Design the fixed wall that cuts the ring-shaped chamber of a rotary air drive in two. The chamber is 57 mm across and 25 mm wide, with 6 mm outer corners, round a turning hub of 21 to 21.4 mm. Two steel pins, 4 mm in diameter and parallel to the shaft, hold the wall; they stand 19 mm out from the shaft axis, measured along the wall's centreline, and 5.5 mm to each side of it. Air at up to 10 bar acts on either side in turn, up to twice a second, and pushes with 435 N. A soft seal, 4.4 mm wide, surrounds all four edges and needs a firm hold. Beyond 14 mm radius, keep within 35° of the centreline, where the moving vane passes. A 2.5 mm air port opens in the chamber's outer wall 20° to each side of the centreline, and both must stay clear. It works greased, at -10 to 60 °C, and 4,000 are needed a year.

The load is a pressure that reverses, and the shape is a thin plate with a seal all round. Glass-filled polyamide, moulded across the plate, gives both in one shot and takes the seal in a second mould.

The plate is 4.4 mm thick. A 4 mm pin through it would leave almost no wall, so the pins pass beside it, through eyes on three ribs. The ribs are 3 mm thick at the plate, and the eyes 7.5 mm across with 4.1 mm holes, so the wall slides on by hand. If one pin takes all 435 N, the eyes see 435/(4 × 7.9) = 14 MPa over the 7.9 mm between their chamfers. The pressure's centre lies 19.2 mm from the axis, almost in line with the pins, so the wall hardly twists.

Square ribs, with sides 7 mm deep along the mould's draw, would scrape and stick as the mould opens. So their sides have 0.5° of draft, and so have the flats that run out to the eyes. This thins each rib to 2.9 mm at its tip. The eyes' holes lie across the draw, so core pins must slide in from both ends.

A tongue 2.6 mm thick runs round the edge and ends 1.8 mm short of the chamber. Six holes of 1.5 mm in it let the seal lock through.

The part in CadQuery (millimetres):

```python
"""Divider."""

import cadquery as cq

EDGE = 0.5
SLIP = 0.1
CHAMBER_D, CHAMBER_CORNER, HUB_D = 57, 6, 21
FLANGE_DEPTH, HOUSING_DEPTH = 10, 15
CHAMBER_W = FLANGE_DEPTH + HOUSING_DEPTH
BLADE_T, BLADE_INSET, TONGUE_T, TONGUE_INSET, TONGUE_FILLET, ANCHOR_D = 4.4, 5, 2.6, 1.8, 0.6, 1.5
RIB_T = 3
RIB_PITCH = 5.4
RIB_FILLET = 0.5
DRAFT = 0.00873  # slope of the ribs' sides along the mould's draw, 0.5 degrees
DIVIDER_PIN_D = 4
DIVIDER_PIN_PITCH = 11
DIVIDER_PIN_Y = 19
DIVIDER_EYE_D = 7.5


def paddle(inset, root, thickness):
    """The chamber's section from radius root outward, less inset all round, as an upright plate."""
    tip = CHAMBER_D / 2 - inset
    return (
        cq.Workplane("YZ")
        .center((root + tip) / 2, 0)
        .rect(tip - root, CHAMBER_W - 2 * inset)
        .extrude(thickness / 2, both=True)
        .edges("|X and >Y")
        .fillet(CHAMBER_CORNER - inset)
    )


def blade(blade_root, tongue_root):
    """A plate with a thinner tongue round it, on which the seal is moulded."""
    plate = paddle(BLADE_INSET, blade_root, BLADE_T).union(paddle(TONGUE_INSET, tongue_root, TONGUE_T))
    x, y, z = TONGUE_T / 2 + 0.1, CHAMBER_D / 2 - BLADE_INSET + 0.1, CHAMBER_W / 2 - BLADE_INSET + 0.1
    return plate.edges(cq.selectors.BoxSelector((-x, blade_root - 0.1, -z), (x, y, z))).fillet(TONGUE_FILLET)


def drafted_bar(width, at, reach):
    """Corners of a bar that reaches to both sides of the blade, width wide at x = at and narrower outward by the draft."""
    middle, end = width / 2 + at * DRAFT, width / 2 + (at - reach) * DRAFT
    return (reach, -end), (reach, end), (0, middle), (-reach, end), (-reach, -end), (0, -middle)


def ribs(plan):
    """Three ribs across a blade, with drafted sides and rounded roots; plan is their outline along the shaft."""
    bar = drafted_bar(RIB_T, BLADE_T / 2, CHAMBER_D / 2)
    half_width = RIB_PITCH + RIB_T / 2 + RIB_FILLET
    section = (
        cq.Sketch()
        .rect(BLADE_T, CHAMBER_W - 2 * BLADE_INSET)
        .push([(0, i * RIB_PITCH) for i in (-1, 0, 1)])
        .polygon([*bar, bar[0]])
        .reset()
        .clean()
        .vertices(cq.selectors.BoxSelector((-BLADE_T, -half_width, -1), (BLADE_T, half_width, 1)))
        .fillet(RIB_FILLET)
        .reset()
    )
    return (
        cq.Workplane("XZ")
        .placeSketch(section)
        .extrude(-CHAMBER_D / 2)
        .intersect(plan.extrude(half_width, both=True))
    )


DIVIDER_PINS = [(side * DIVIDER_PIN_PITCH / 2, DIVIDER_PIN_Y) for side in (1, -1)]
ANCHOR_INSET = (BLADE_INSET + TONGUE_INSET) / 2
ANCHORS = [(DIVIDER_PIN_Y, side * (CHAMBER_W / 2 - ANCHOR_INSET)) for side in (1, -1)] + [(CHAMBER_D / 2 - ANCHOR_INSET, side * RIB_PITCH / 2) for side in (1, -1)]


def make_divider():
    # Stands along +y between the ports, z = 0 is the middle of the chamber
    flats = drafted_bar(DIVIDER_EYE_D, DIVIDER_PIN_PITCH / 2, DIVIDER_PIN_PITCH / 2)  # drafts the slot's flats
    eye_end = (DIVIDER_PIN_PITCH + DIVIDER_EYE_D) / 2
    plan = (
        cq.Workplane("XY", origin=(0, DIVIDER_PIN_Y, 0))
        .moveTo(*flats[1])
        .lineTo(*flats[2])
        .lineTo(*flats[3])
        .threePointArc((-eye_end, 0), flats[4])
        .lineTo(*flats[5])
        .lineTo(*flats[0])
        .threePointArc((eye_end, 0), flats[1])
        .close()
    )
    eyes, plate, eye_d = ribs(plan), blade(HUB_D / 2 + BLADE_INSET, HUB_D / 2 + TONGUE_INSET), DIVIDER_PIN_D + SLIP
    anchors = (
        cq.Workplane("YZ")
        .pushPoints(ANCHORS + [(HUB_D / 2 + ANCHOR_INSET, side * RIB_PITCH / 2) for side in (1, -1)])
        .circle(ANCHOR_D / 2)
        .extrude(BLADE_T, both=True)
    )
    divider = plate.union(eyes).cut(anchors)
    top = RIB_PITCH + RIB_T / 2
    for face in (cq.Workplane("XY", origin=(0, 0, top)), cq.Workplane("back", origin=(0, 0, -top))):
        divider = divider.copyWorkplane(face).pushPoints(DIVIDER_PINS).cskHole(eye_d, eye_d + 2 * EDGE, 90)
    return divider


result = make_divider()
```
